- Silver outer cover of a toy robot's left forearm, shaped as a car's side air intake. It is the toy's only sprayed colour.
- Datum: shoulder centre for X and Y; for Z the road under the car, 19.3 behind that centre. X outward, Y up the arm, Z forward, mm.
- Forearm: open on its outer side at X 14.3, from Y -38.3 to -62. Its front face is at Z 26.9. Above the opening its cuff, with the lower face at Y -38.2, stands out to X 23, from Z 10 to 28.5. Two ribs under the cuff, at Z 14.4 and 25.6, reach into the cover, as far as X 20.2 at Y -39.
- Fixing points in the forearm: a 2 mm tapping screw from inside at Y -43, Z 19.5, whose tube has its seat at X 12.4, and a Ø2.4 peg ending at X 16.1 at Y -55, Z 19.
- Room: within X 26, so that the wheel above it stands proud; behind Z 29.4, where the trunk's side pod passes in the car.
- Children hold the arm here and pull with up to 10 N. Drops from 850 mm.
- 100,000 a year.

A separate cover keeps the spraying simple: the whole piece is painted, so nothing needs masking. It is ABS, moulded along X and sprayed with 15 µm of silver.

One screw and one peg locate it. The 4 mm boss meets the forearm's tube at X 12.4, and the peg enters a 2.55 mm hole at the other end, which stops the cover from turning about the screw.

The outer face reaches X 23.4. The grille is a recess 1.2 mm deep with five fins 1 mm wide, standing to 0.3 mm below the face. A floor of 1.1 mm stays behind them, so the outer face is closed and no screw shows from outside. The cover's upper end is open, and the forearm's cuff closes it, 0.1 mm away at X 14.3 and 0.5 mm at X 23.

A lid about 1.5 mm thick runs inward over the forearm's front face, 0.2 mm clear of it. From the front, the silver then wraps round the arm. Its top at Z 28.6 clears the pod.

The cover's front wall is 1.5 mm thick, so that its inside lies no higher than the lid's underside at Z 27.1 and the core draws freely along X. With a wall of 1.3 mm the inside would be at Z 27.27 by the cuff, and the lid would make an undercut of up to 0.17 mm, on which the core would catch.

The part in FreeCAD (millimetres):

```python
"""Left intake."""

import math
import FreeCAD as App
import Part
from FreeCAD import Vector

WALL, DRAFT, FINE_DRAFT = 1.2, 1, 0.6
BOSS_D = 4
PILOT_D = 1.6
CUFF_Y = -38.3
INTAKE_X = 14.3
INTAKE_SIDE = [(CUFF_Y, 28.6), (-62.6, 28.3, 1.5), (-62.6, 12, 1.5), (-51, 11.8, 20), (CUFF_Y, 9.7)]
INTAKE_PLAN = [(0, -30), (0, -70), (18, -70), (20, -50, 25), (23.4, -41, 2), (23.4, -30)]
INTAKE_LID = [(7.6, CUFF_Y), (9.9, -47.8), (INTAKE_X - 0.3, -51, 1.5), (INTAKE_X + 1, -53), (INTAKE_X + 1, CUFF_Y)]
GRILLE = [(-41.5, 25.8, 0.6), (-59.5, 25.6, 0.6), (-59.5, 14.4, 0.6), (-41.5, 12.8, 0.6)]
FOREARM_SCREW, FOREARM_SEAT, FIST_PEG = (-43, 19.5), 12.4, (-55, 19)
PLAN = App.Placement()
SIDE = App.Placement(Vector(0, 0, 0), App.Rotation(Vector(1, 1, 1), 120))


def inset(points, by):
    """The outline moved inward; round corners keep their centres."""
    spots = [Vector(p[0], p[1], 0) for p in points]
    hand = math.copysign(1, sum(a.cross(b).z for a, b in zip(spots, spots[1:] + spots[:1])))
    moved = []
    for k, point in enumerate(points):
        come = (spots[k] - spots[k - 1]).normalize()
        go = (spots[(k + 1) % len(spots)] - spots[k]).normalize()
        spot = spots[k] + Vector(0, 0, hand).cross(come + go) * (by / (1 + come.dot(go)))
        bulge = math.copysign(1, hand * come.cross(go).z)
        moved.append((spot.x, spot.y, *[max(r - by * bulge, 0.3) for r in point[2:]]))
    return moved


def outline(points, plane=PLAN, level=0):
    """The closed wire through the corners."""
    spots = [plane.multVec(Vector(p[0], p[1], level)) for p in points]
    corners = []
    for k, point in enumerate(points):
        here = spots[k]
        if len(point) == 2:
            corners.append((here, None, here))
            continue
        back, on = spots[k - 1] - here, spots[(k + 1) % len(spots)] - here
        half = back.getAngle(on) / 2
        reach = min(point[2] / math.tan(half), 0.49 * back.Length, 0.49 * on.Length)
        back.normalize()
        on.normalize()
        middle = here + (back + on).normalize() * (reach * (1 - math.sin(half)) / math.cos(half))
        corners.append((here + back * reach, middle, here + on * reach))
    edges = []
    for (start, middle, end), following in zip(corners, corners[1:] + corners[:1]):
        if middle is not None:
            edges.append(Part.Arc(start, middle, end).toShape())
        edges.append(Part.LineSegment(end, following[0]).toShape())
    return Part.Wire(edges)


def block(points, start, end, wall=0, draft=DRAFT, plane=PLAN):
    """An extrusion that has the outline, less wall, at start and narrows toward end by the draft."""
    first = outline(inset(points, wall), plane, start)
    if not draft:
        return Part.Face(first).extrude(plane.Rotation.multVec(Vector(0, 0, end - start)))
    last = outline(inset(points, wall + abs(end - start) * math.tan(math.radians(draft))), plane, end)
    return Part.makeLoft([first, last], True, True)


def across(points, start=-60, end=60, wall=0, draft=0):
    """A side view extruded along X."""
    return block(points, start, end, wall, draft, SIDE)


def upright(points, start=-10, end=70, wall=0):
    """A plan extruded along Z without draft."""
    return block(points, start, end, wall, 0)


def rect(u0, u1, v0, v1, *radius):
    return [(u0, v0, *radius), (u1, v0, *radius), (u1, v1, *radius), (u0, v1, *radius)]


def post(at, d, start, end, draft=0, plane=PLAN):
    """A round post or hole, d across at start."""
    base = plane.multVec(Vector(at[0], at[1], start))
    direction = plane.Rotation.multVec(Vector(0, 0, math.copysign(1, end - start)))
    length = abs(end - start)
    if not draft:
        return Part.makeCylinder(d / 2, length, base, direction)
    return Part.makeCone(d / 2, d / 2 - length * math.tan(math.radians(draft)), length, base, direction)


def shaft(at, d, start, end, draft=0):
    """The same along X."""
    return post(at, d, start, end, draft, SIDE)


def boss(at, seat, root, plane=PLAN):
    """A screw boss from its seat to its root."""
    return post(at, BOSS_D, seat, root, -FINE_DRAFT, plane)


def pilot(at, seat, end, plane=PLAN):
    return post(at, PILOT_D + 0.05, seat, end, FINE_DRAFT, plane)


def make_left_intake():
    def face(depth):
        return upright(INTAKE_PLAN, wall=depth)

    def runs_along_y(edge):
        return abs(edge.tangentAt((edge.FirstParameter + edge.LastParameter) / 2).y) > 0.7

    fins = [rect(-58 + k % 2, -44.5, z - 0.5, z + 0.5) for k, z in enumerate(15.4 + 2.2 * k for k in range(5))]
    part = across(INTAKE_SIDE, INTAKE_X, 25, draft=2).common(face(0))
    rim = [e for e in part.Edges if e.CenterOfMass.z > 28 and e.CenterOfMass.x > 18.7 and e.CenterOfMass.y > -60 and runs_along_y(e)]
    part = part.makeChamfer(0.8, rim)
    lid = across([(-30, 27.1), (-30, 28.7), (-62.6, 28.3), (-62.6, 27.1)], INTAKE_X, 5, draft=FINE_DRAFT)
    part = part.fuse(upright(INTAKE_LID, 26, 30).common(lid)).removeSplitter()
    # The front wall is 1.5 thick, so that the core draws past the lid
    room = across([(-36, 28.4), (-62.6, 28.1, 1.5), *INTAKE_SIDE[2:4], (-36, 9.3)], INTAKE_X - 0.5, 25, WALL + 0.1, 2)
    room = room.common(upright([(-5, -30), (-5, -70), *INTAKE_PLAN[2:]], wall=WALL + 1.1))
    part = part.cut(room.cut(shaft(FIST_PEG, 4.6, INTAKE_X, 25, -DRAFT)))
    part = part.fuse(boss(FOREARM_SCREW, FOREARM_SEAT, 23, SIDE).common(face(1.5))).removeSplitter()
    part = part.cut(pilot(FOREARM_SCREW, 12, 18.5, SIDE))
    part = part.cut(shaft(FIST_PEG, 2.55, 12, INTAKE_X + 2))
    grille = across(GRILLE, 26, 15, draft=DRAFT).cut(face(1.2))
    for fin in fins:
        grille = grille.cut(across(fin, 10, 30).common(face(0.3)))
    return part.cut(grille).removeSplitter()


result = make_left_intake()
Part.show(result)
```
